This is the deck, sides and rear wall of a bench syringe pump, 1,000 a year, and it must shed spills and alcohol. Measured in mm from mid-width (x), lead screw axis (y, rearwards) and bench (z), it meets a 280 wide keypad console at y −48.8, with its deck at z 85, rear face at y 50 and lower edges at z 6; the deck passes M4 screws at (−130, ±31), (−117, ±21), (85.5, ±15), (128.5, ±31), holds M4 studs at (−124, 38) and (100, −36), the first earthing the shell, and passes a 12.5 post head at (100.5, 24) and a 6 wide belt at x −130, y −12 to 7. Two blocks, each sealed to the deck by a gasket, stand over all these openings. The rear wall takes M4 screws at x ±130 and 63, z 24.5, and (−51, 46), a 19.2 × 13 switch at (−108, 59) and a flatted M4 earth post at (121, 56), and clears a label and connectors from x −118 to 49 below z 38 and an eight-sided inlet, 50 wide, at (−15, 50), top z 68.

Spills decide the form: a flat deck with no vents, and walls that fold down from it, so water runs off the edges. The gaskets under the blocks keep it out of the deck's holes. I use 1.21 mm DC01, laser-cut and bent, then powder-coated against the alcohol. The studs are pressed in before coating. Their threads are masked, and so is the earth post's washer seat inside the rear wall, because the coat insulates. The rear wall laps the sides with a 0.2 mm gap, narrow enough to weld shut. The bends also leave a 2.7 mm notch at each rear corner of the deck, which must be filled with weld too, or spills get in.

- Deck screws get 4.5 mm holes. The rear screws get 5.5 mm, because they must find threads in another bent part.
- The belt slot is 8 mm wide, 1 mm clear on each side of the belt.
- The post hole is 15 mm, 1.25 mm clear round the head.
- The earth post's hole has a flat 1.75 mm from its centre, so the post can't turn when its cap is tightened.
- The connectors show through one opening that rises with sloping sides round the inlet. It stays 2.4 mm clear of the screw hole at x −51, which keeps metal all round that screw.

The part in build123d (millimetres):

```python
"""Cover."""

import math
from build123d import *

M4_CLEAR = 4.5
M4_LOOSE = 5.5
WIDTH, FRONT, REAR = 280, -148, 50
FOOT_H, LIP, DECK = 6, 25, 85
SLOPE = 35
SLOPE_L = 115
SHEET = 1.21
BEND_R = 1.5
CORNER_GAP = 0.2
BEND_OUT = BEND_R + SHEET
WALL = REAR - SHEET
PANEL = Plane((0, FRONT, LIP), (1, 0, 0), (0, -math.sin(math.radians(SLOPE)), math.cos(math.radians(SLOPE))))
RIDGE = PANEL.from_local_coords((0, SLOPE_L, 0))
SEAM = RIDGE.Y + (RIDGE.Z - DECK + SHEET) * math.tan(math.radians(SLOPE))  # where console and cover are welded
REAR_SCREWS = [(130, 24.5), (63, 24.5), (-51, 46), (-130, 24.5)]
INLET = (-15, 50)
ROCKER = (-108, 59)
EARTH_POST = (121, 56)
OPENING_X, OPENING_Z, OPENING_TOP = (54, -119.5), 40, 69.5
EARTH_POST_FLAT = 1.6  # keeps the user's earth post from turning; no protective wire ends on it
DECK_STUDS = [(-124, 38), (100, -36)]
SPAN = 273
END_L = 25.5
HOLDER_L = 66
END_X = END_L - SPAN / 2
HOLDER_X = SPAN / 2 - HOLDER_L
END_SCREWS = [(x, s * y) for x, y in ((-19, 31), (-6, 21)) for s in (-1, 1)]
HOLDER_SCREWS = [(x, s * y) for x, y in ((15, 15), (58, 31)) for s in (-1, 1)]
POST = (30, 24)
POST_POCKET_D = 13
BELT_X, BELT_SLOT, BELT_SLOT_Y = END_X - 19, (8, 32), -4
UP = (Align.CENTER, Align.CENTER, Align.MIN)
BACK = Plane((0, REAR, 0), (1, 0, 0), (0, -1, 0))  # sketches in x and z, extruded inward


def folded(points, radius, thickness):
    """The section of a bent sheet; the metal lies to the left of the points."""
    with BuildSketch(mode=Mode.PRIVATE) as section:
        with BuildLine():
            FilletPolyline(*points, radius=radius)
            offset(amount=thickness, side=Side.LEFT)
        make_face()
    return section.sketch


def block_screws():
    return [(END_X + x, y) for x, y in END_SCREWS] + [(HOLDER_X + x, y) for x, y in HOLDER_SCREWS]


def deck_holes():
    with BuildSketch(mode=Mode.PRIVATE) as holes:
        with Locations(*block_screws()):
            Circle(M4_CLEAR / 2)
        with Locations((HOLDER_X + POST[0], POST[1])):
            Circle(POST_POCKET_D / 2 + 1)
        with Locations((BELT_X, BELT_SLOT_Y)):
            RectangleRounded(*BELT_SLOT, 2)
    return holes.sketch


half, left, right = WIDTH / 2, *OPENING_X
with BuildPart() as cover:
    with BuildSketch(Plane.XZ.offset(-SEAM)):
        add(folded([(half, FOOT_H), (half, DECK), (-half, DECK), (-half, FOOT_H)], BEND_OUT, SHEET))
    extrude(amount=SEAM - REAR + BEND_OUT)
    with BuildSketch(Plane.YZ):
        add(folded([(REAR, FOOT_H), (REAR, DECK), (SEAM, DECK)], BEND_OUT, SHEET))
    extrude(amount=half - BEND_OUT, both=True)
    with Locations((0, REAR - SHEET / 2, FOOT_H)):  # the rear wall laps the sides
        Box(WIDTH, SHEET, DECK - BEND_OUT - FOOT_H, align=UP)
    with Locations(*[(s * (half - SHEET / 2), WALL - CORNER_GAP - 2, FOOT_H) for s in (-1, 1)]):
        Box(SHEET, 4, DECK - BEND_OUT - FOOT_H, align=UP)
    with BuildSketch(BACK):
        x = INLET[0]
        Polygon((left, 0), (left, OPENING_Z), (x + 33.5, OPENING_Z), (x + 16.5, OPENING_TOP), (x - 16.5, OPENING_TOP),
                (x - 33.5, OPENING_Z), (right, OPENING_Z), (right, 0), align=None)
        with Locations(*REAR_SCREWS):
            Circle(M4_LOOSE / 2)
        with Locations(EARTH_POST):
            Circle(2.15)
            with Locations((0, EARTH_POST_FLAT + 1.15)):
                Rectangle(4, 2, mode=Mode.SUBTRACT)
        with Locations(ROCKER):
            Rectangle(19.2, 13)
    extrude(amount=SHEET, mode=Mode.SUBTRACT)
    with BuildSketch(Plane.XY.offset(DECK)):
        add(deck_holes())
        with Locations(*DECK_STUDS):
            Circle(2)
    extrude(amount=-SHEET, mode=Mode.SUBTRACT)

result = cover.part
```
